Four identical pot magnets in a circuit breaker each push a release paddle through a pin fixed in the plunger, so we need 12,000 pins a year. The magnet's body is 36 mm long; the plunger grips the pin in a 3.0 mm bore over 4 mm of its length, moves 6.25 mm toward the pole when energised, and the pin slides in 3.2 mm bores at both ends of the magnet. In three magnets the pin leaves at the pole end and must just touch a paddle 10.5 mm beyond the body while the coil is off; the fourth is mounted the other way up, and its pin must just touch a paddle 10.5 mm beyond the opposite end while the coil holds, then push it 6.25 mm when the coil lets go.

The pin crosses the very gap that the magnet pulls across. A pin of ordinary steel would lead flux past that gap and weaken the pull, so this one is stainless 304.

Its length lets one pin serve both ways of mounting. With the plunger away from the pole, it stands 10.5 mm out at the pole end, where three magnets touch their paddles. At the other end it stands out 10.5 + 6.25 = 16.75 mm, which is how far the fourth magnet has to reach once its coil lets go. With the 36 mm body between, that makes 63.25 mm.

It is a plain rod without shoulder or groove, so it can be cut from drawn wire, faced at both ends and ground centreless. The wire must be annealed after its last draw, as cold drawing makes 304 slightly magnetic. At 3.015 mm it presses into the plunger's 3.0 mm bore and still slides in the 3.2 mm guides. Small chamfers at both ends help it into the bores.

CAD program (FreeCAD, mm):

```python
"""Plunger pin. Of stainless steel, so that no flux passes by the air gap."""

import FreeCAD as App
import Part
from FreeCAD import Vector

TRIP_AXIS = (80, 313)
RELEASE_FLAT = 4
PADDLE_T = 1.5
PADDLE_TOP = RELEASE_FLAT + PADDLE_T
SHELF_Z = 326
SHELF_T = 3
COIL_Z = SHELF_Z + SHELF_T
COIL_H = 36
COIL_STROKE = 6.25
COIL_PIN = COIL_Z - TRIP_AXIS[1] - PADDLE_TOP  # the push pin stands out this far at rest
PIN_TIGHT = 0.015

edge = 0.3
start = -COIL_PIN
end = COIL_H + COIL_PIN + COIL_STROKE

pin = Part.makeCylinder((3 + PIN_TIGHT) / 2, end - start, Vector(0, 0, start))
# Both ends are chamfered.
pin = pin.makeChamfer(edge, [e for e in pin.Edges if isinstance(e.Curve, Part.Circle)])

result = pin
Part.show(result)
```
